A robot's turret has to be joined to the output of its swivel reducer by a part that also holds the cable tube in the middle. Taking the output face as z = 0, that face is 97 mm across with twelve M5 threads on 72 (first at 15° from forward); the turret's underside lies at z = +6 with a 136 mm centring bore 4 deep and ten M5 threads on 152 (first at 18°), the base's fixed rim, 174 across and 163 inside, ends at z = −3, and the tube's neck is 34 across from z = 0 to +9. A cable post with an M4 stud 6 long stands 25 mm behind the axis, the joint carries 216 N m of drive torque and about 420 N m of tilting at peak, and a visible zero mark is wanted on the outside, which is open to spatter, above the base's own notch on the right-hand side.

The turret's screws lie outside the reducer's, so a flanged disc joins them: first screwed to the output from above, then to the turret from below. It is round throughout, so it is turned from 6061-T6 and drilled on the mill.

A recess 97.04 across and 2 mm deep centres it on the output, and a 135.94 mm spigot, 3 mm high, centres the turret. The disc is 174 mm across, flush with the base, and runs 1 mm above its rim. The outer screws' heads hang 5 mm below the disc and turn inside the rim with 1.2 mm to spare, so they are tightened before the reducer goes into the base. Nine millimetres of metal under the inner screws matches the tube's neck and gives the post's M4 stud its full thread.

Tilting puts 2 × 420 / (12 × 0.036) = 1.9 kN on the worst inner M5. Driving by friction at 0.12 needs 216 / (12 × 0.12 × 0.036) = 4.2 kN of clamping in each. Together these stay within a high-strength M5. A 3 mm notch in the rim marks zero.

The part in build123d (millimetres):

```python
"""Swivel ring. Here z counts from the base's underside, so the reducer's output face lies at z = 208; x points forward."""

import math
from collections import namedtuple
from build123d import *

X, Y, Z = Vector(1, 0, 0), Vector(0, 1, 0), Vector(0, 0, 1)
HERE, CENTRE, FAR = Location(), [(0, 0)], 700
Seat = namedtuple("Seat", "points out")
Holes = namedtuple("Holes", "seat d depth tapped fit", defaults=[False, False])  # fit: H7, with a lead-in
Turned = namedtuple("Turned", "start outside inside edge flare cone", defaults=[(), 0.5, 0, None])  # steps are (diameter, up to z); flare: of the bore's upper mouth
Mark = namedtuple("Mark", "frame length depth")  # a notch that runs out along its frame's x


def facing(way, x=0, y=0, z=0, across=None):
    """A frame at x, y, z whose z axis points that way."""
    return Plane((x, y, z), across or (Z if abs(way.X) > 0.99 else X), way).location


def on(frame, z, spots=CENTRE, way=1):
    """Spots on the face at height z of a frame, which looks up (1) or down (-1)."""
    return Seat([(frame * Pos(x, y, z)).position for x, y, *_ in spots], Plane(frame).z_dir * way)


def polar(r, angle):
    return r * math.cos(math.radians(angle)), r * math.sin(math.radians(angle))


def ring(pcd, count, start=0):
    return [polar(pcd / 2, start + 360 * k / count) for k in range(count)]


def pairs(pcd, *angles):
    return [polar(pcd / 2, side * angle) for angle in angles for side in (1, -1)]


def leaning(angle):
    """The way that leans forward from upright by this angle."""
    return Vector(math.sin(math.radians(angle)), 0, math.cos(math.radians(angle)))


SHOULDER_X, SHOULDER_Z, ARM_L, ELBOW_RISE, FOREARM_L, WRIST_L = 40, 330, 445, 40, 440, 80
NOSE_R = 40
PITCH = {3: 0.5, 4: 0.7, 5: 0.8, 6: 1, 8: 1.25, 10: 1.5, 20: 1.5}  # M20 is fine
CLEAR = {3: 3.4, 4: 4.5, 5: 5.5, 6: 6.6, 8: 9, 10: 11}
Bearing = namedtuple("Bearing", "bore d width land")  # land: across the inner ring
B685 = Bearing(5, 11, 5, 6.9)
SLIP = 0.01
FLANGE_SEAL = (45, 52, 4)
MARK_W = 3  # two notches line up across each joint at its zero, where the encoder's turn count is set
LEAD = 0.4  # depth of a seat's lead-in
Gear = namedtuple("Gear", "d flange spots m body depth nose front floor race_z out_z out_d out_spots out_m out_tap eye teeth_d rim cup bore back back_m")
PILOT_EYE = B685.d + SLIP
SWIVEL_GEAR = Gear(142, 11, ring(132, 12), 5, 115, 33, 115, 22, 5, 14, 25, 97, ring(72, 12, 15), 5, 11, 49, 81, -23, 33, 36, pairs(99, 65, 130), 5)
SHOULDER_GEAR = Gear(142, 11, ring(132, 12), 5, 115, 25, 115, 22, 7, 14.5, 25, 97, pairs(80, *range(20, 180, 20)), 6, 11, 60, 81, -22, 33, 14, ring(102, 4), 4)
ELBOW_GEAR = Gear(110, 9, ring(102, 12), 4, 90, 22, 90, 18, 5, 11.5, 21, 76, pairs(62, *range(20, 180, 20)), 4, 8, 46, 63, -19, 28, 14, ring(80, 4), 4)
ROLL_GEAR = Gear(80, 7, ring(74, 12), 3, 64, 28.5, 64, 17, 4, 11, 20, 54, ring(40, 12, 15), 3, 7, 29, 43, -18.5, 23, 19, pairs(55, 75, 150), 3)
TWIST_GEAR = Gear(68, 11, ring(60, 8, 22.5), 3, 54, 18.5, 51.96, 12, 7.3, 9.5, 16, FLANGE_SEAL[0], ring(26, 8, 22.5), 3, 0, PILOT_EYE, 43, -17.5, 23, 8, [], 0)
Dowel = namedtuple("Dowel", "spots d length deep")  # deep: in the bought unit
SHOULDER_DOWEL = Dowel(ring(80, 1), 6, 16, 6)
ELBOW_DOWEL = Dowel(ring(62, 1), 6, 16, 6)
BASE_H = 205
SWIVEL_SEAT = 183
TURRET_POST = (-25, 0)
SWIVEL_OUT, TURRET_Z, TURRET_PILOT, TURRET_SPOTS = SWIVEL_SEAT + SWIVEL_GEAR.out_z, 214, 136, ring(152, 10, 18)
SWIVEL_RING = Turned(SWIVEL_OUT - 2, [(174, TURRET_Z), (TURRET_PILOT - 0.06, 217)], [(SWIVEL_GEAR.out_d + 0.04, SWIVEL_OUT), (34, 217)])
Pivot = namedtuple("Pivot", "axis gear half fork arm_z ring dowel")
SHOULDER = Pivot(facing(Y, SHOULDER_X, 0, SHOULDER_Z, leaning(30)), SHOULDER_GEAR, 75, 152, 0, 160, SHOULDER_DOWEL)
KNUCKLE = Pivot(facing(Y, across=leaning(250)), ELBOW_GEAR, 65, 143, ARM_L, 119, ELBOW_DOWEL)
ARM_RIM = 89
ELBOW_NOSE = 127
ROLL_SEAT = 110
ROLL_AT = facing(X, ROLL_SEAT, 0, ELBOW_RISE)  # x points up, to the motor
ROOT_X = ROLL_SEAT + ROLL_GEAR.out_z
FOREARM_RIM = 50
FORK_Y = 38
SNOUT_D = TWIST_GEAR.d
TWIST_SEAT = 58
WRIST_CAP = Turned(TWIST_SEAT + TWIST_GEAR.flange, [(SNOUT_D, 74.5)], [(FLANGE_SEAL[1], 74.5)], 0.3)
TOOL_ADAPTER = Turned(75, [(70, 92)], [(40.04, WRIST_L), (16, 92)])
MARK_WAYS = [leaning(-120), leaning(-30)]
MARKS = {"Base": [Mark(facing(Z, 0, -86, BASE_H, -Y), 4, 4)],
         "Swivel ring": [Mark(facing(-Z, 0, -86.5, SWIVEL_RING.start, -Y), 4, 4)],
         "Turret": [Mark(facing(Y, SHOULDER_X, SHOULDER.half, SHOULDER_Z, MARK_WAYS[0]) * Pos(70, 0), 9, 3)],
         "Lower arm": [Mark(facing(Y, 0, ARM_RIM, pivot.arm_z, way) * Pos(70.3, 0), 5, depth) for pivot, way, depth in zip((SHOULDER, KNUCKLE), MARK_WAYS, (11.5, 17.5))],
         "Elbow housing": [Mark(facing(Y, 0, KNUCKLE.half, 0, MARK_WAYS[1]) * Pos(54, 0), 13, 3), Mark(ROLL_AT * Pos(45.5, 0, ELBOW_NOSE - ROLL_SEAT), 4, 4)],
         "Forearm": [Mark(facing(-X, ROOT_X - 2, 0, 42.5), 4, 3), Mark(facing(Y, FOREARM_L + NOSE_R - 1, FOREARM_RIM), 4, FOREARM_RIM - FORK_Y + 0.5)],
         "Wrist housing": [Mark(facing(Y, 48, SNOUT_D / 2, 0, -X), 13, 1.5)],
         "Wrist cap": [Mark(facing(Z, 0, -SNOUT_D / 2 + 0.5, WRIST_CAP.outside[0][1], -Y), 4, 2.5)],
         "Tool adapter": [Mark(facing(-Z, 0, -34.5, TOOL_ADAPTER.start, -Y), 4, 4)]}


def toward(frame, z0, z1):
    plane = Plane(frame).offset(z0)
    return plane if z1 > z0 else Plane(plane.origin, plane.x_dir, -plane.z_dir)


def rod(frame, d, z0, z1, taper=0):
    """A round bar along a frame's z axis; it is d across at z0, and narrows from there by taper."""
    plane = toward(frame, z0, z1)
    if taper:
        return Solid.make_cone(d / 2, d / 2 - abs(z1 - z0) * math.tan(math.radians(taper)), abs(z1 - z0), plane)
    return Solid.make_cylinder(d / 2, abs(z1 - z0), plane)


def pad(frame, w, h, r, z0, z1, taper=0):
    """The same for a rectangle with round corners."""
    with BuildPart() as part:
        with BuildSketch(toward(frame, z0, z1)):
            RectangleRounded(w, h, r) if r else Rectangle(w, h)
        extrude(amount=abs(z1 - z0), taper=taper)
    return part.part.solid()


def run_out(m):
    """How much deeper than its thread a tapped hole is drilled."""
    return 3 * PITCH[m]


def drill(*sets):
    """Cuts sets of holes into the piece that is being built."""
    tools = []
    for holes in sets:
        for point in holes.seat.points:
            frame = Plane(point, z_dir=holes.seat.out).location
            tools.append(rod(frame, holes.d, 0, -holes.depth))
            if holes.fit:
                tools.append(rod(frame, holes.d + 2 * LEAD, 0, -2 * LEAD, 45))
            if holes.tapped:
                tools.append(rod(frame, holes.d - PITCH[holes.d], -holes.depth, -holes.depth - run_out(holes.d)))
    add(tools, mode=Mode.SUBTRACT)


def notches(name):
    return [pad(mark.frame * Pos(mark.length / 2, 0), mark.length + MARK_W, MARK_W, MARK_W / 2 - 0.01, 0.5, -mark.depth) for mark in MARKS[name]]


def lead_in(size, z, cone):
    """Rise and length of the chamfer at z, or of the cone that takes its place."""
    if cone and cone.z == z and size > 0:
        return cone.rise, cone.rise / math.tan(math.radians(cone.angle))
    return size, size


def contour(piece, inside=False):
    """Radius and z along the outside or the bore of a turned piece, with a lead-in chamfer at every edge."""
    steps, way, cone = (piece.inside, -1, None) if inside else (piece.outside, 1, piece.cone)
    points, z0 = [], piece.start
    for k, (d, z1) in enumerate(steps):
        a, b = (min(piece.edge, way * (d - steps[j][0]) / 2) if 0 <= j < len(steps) else piece.edge for j in (k - 1, k + 1))
        if inside and piece.flare and z1 == top(piece):
            b = piece.flare
        (a, a_long), (b, b_long) = lead_in(a, z0, cone), lead_in(b, z1, cone)
        points += [(d / 2 - way * a, z0), (d / 2, z0 + a_long)] if a > 0 else [(d / 2, z0)]
        points += [(d / 2, z1 - b_long), (d / 2 - way * b, z1)] if b > 0 else [(d / 2, z1)]
        z0 = z1
    return [p for p, q in zip(points, [(0, FAR)] + points) if math.dist(p, q) > 1e-6]


def top(piece):
    return piece.outside[-1][1]


def turn(piece):
    """Revolves a turned piece's section into the piece that is being built."""
    spin(contour(piece) + (contour(piece, True)[::-1] or [(0, top(piece)), (0, piece.start)]))


def spin(points, mode=Mode.ADD):
    with BuildSketch(Plane.XZ) as sketch:
        Polygon(*points, align=None)
    revolve(sketch.sketch.faces(), Axis.Z, mode=mode)


def through(piece, spots, m, tapped=False):
    """Holes for screws of size m, right through a turned piece."""
    return Holes(on(HERE, top(piece), spots), m if tapped else CLEAR[m], top(piece) - piece.start + 1 + tapped, tapped)


RING_HOLES = [through(SWIVEL_RING, TURRET_SPOTS, 5), through(SWIVEL_RING, SWIVEL_GEAR.out_spots, 5), through(SWIVEL_RING, [TURRET_POST], 4, True)]
piece = SWIVEL_RING
holes = RING_HOLES
cuts = notches("Swivel ring")

with BuildPart() as part:
    turn(piece)
    if holes:
        drill(*holes)
    if cuts:
        add(cuts, mode=Mode.SUBTRACT)

result = part.part
```
